At the tip of each drone arm sits a cast motor mount, and its outer end needs a cover. The end face is upright, 120 mm wide and about 137 mm high, and a 59 mm bore, centred 20 mm below the face's middle, opens straight into the arm tube with the cables. Keep direct spray, rain and knocks off it; it need not be watertight.

Round the bore's sleeve the casting is hollow, and open at this end too. In the 12 mm thick strips along its upper and lower edges there are four M4 threads, 10 mm deep, 40 mm either side of the face's middle and 61 mm above and below it. A motor sits on top and another underneath. Their housings overhang the end and leave 6 mm beyond the planes of the motor seats, which lean 6 degrees and meet the end face at its upper and lower edges. Full sun all season, farm chemicals, strong downwash. 2,000 a year, and it's seen by every customer.

Sun rules the material: ASA keeps its colour and toughness outdoors without paint, and it moulds well at 2,000 a year.

The cover is a shallow tray, 144 mm square and 14 mm deep, with a 2.5 mm wall. It overhangs the casting by 12 mm at each side, so water running off the rim falls clear of the face. Above and below it overhangs by less than 4 mm at the face, which stays inside the 6 mm under the motors.

Four hollow posts stand on the casting round the M4 threads. The screws seat on 2.5 mm of plastic close to the metal, so tightening them doesn't bow the front, and their heads disappear in 8 mm wells. The sides have 2 degrees of draft, and the front edge is rounded by 5 mm against knocks.

CAD program (OpenSCAD, mm):

```openscad
// Mount cap. The origin is the middle of the casting's end face; z points outward from it, and y up.

$fn = 96;
eps = 0.01;

BOTH = [-1, 1];
CLEAR_4 = 4.5;

// End cap
size = 144;
depth = 14;
wall = 2.5;
END_CAP_SCREWS = [40, 61];
CAP_BOLTS = [for (a = BOTH, b = BOTH) [a * END_CAP_SCREWS[0], b * END_CAP_SCREWS[1]]];
corner = 9;
draft = 2;


// A square block with round corners and drafted sides, its top edge filleted.
// The draft carries on below z = 0 by the given amount.
module drafted_block(width, height, radius, top_radius, below = 0) {
    steps = $fn / 4;
    arc_z = height - top_radius;
    arc_x = radius - arc_z * tan(draft) - top_radius / cos(draft);
    profile = concat(
        [[0, -below], [radius + below * tan(draft), -below]],
        [for (i = [0 : steps])
            let (a = draft + (90 - draft) * i / steps)
            [arc_x + top_radius * cos(a), arc_z + top_radius * sin(a)]],
        [[0, height]]
    );
    hull()
        for (a = BOTH, b = BOTH)
            translate([a * (width / 2 - radius), b * (width / 2 - radius), 0])
                rotate_extrude()
                    polygon(profile);
}


module end_cap_room() {
    difference() {
        drafted_block(size - 2 * wall, depth - wall, corner - wall, 2.5, below = eps);
        for (at = CAP_BOLTS)
            translate([at[0], at[1], -2 * eps])
                cylinder(d1 = 12, d2 = 13, h = depth + 2 * eps);
    }
}


difference() {
    drafted_block(size, depth, corner, 5);
    end_cap_room();
    for (at = CAP_BOLTS)
        translate(at) {
            translate([0, 0, -eps])
                cylinder(d = CLEAR_4, h = wall + 2 * eps);
            translate([0, 0, wall])
                cylinder(d1 = 8, d2 = 8.4, h = depth - wall + eps);
        }
}
```
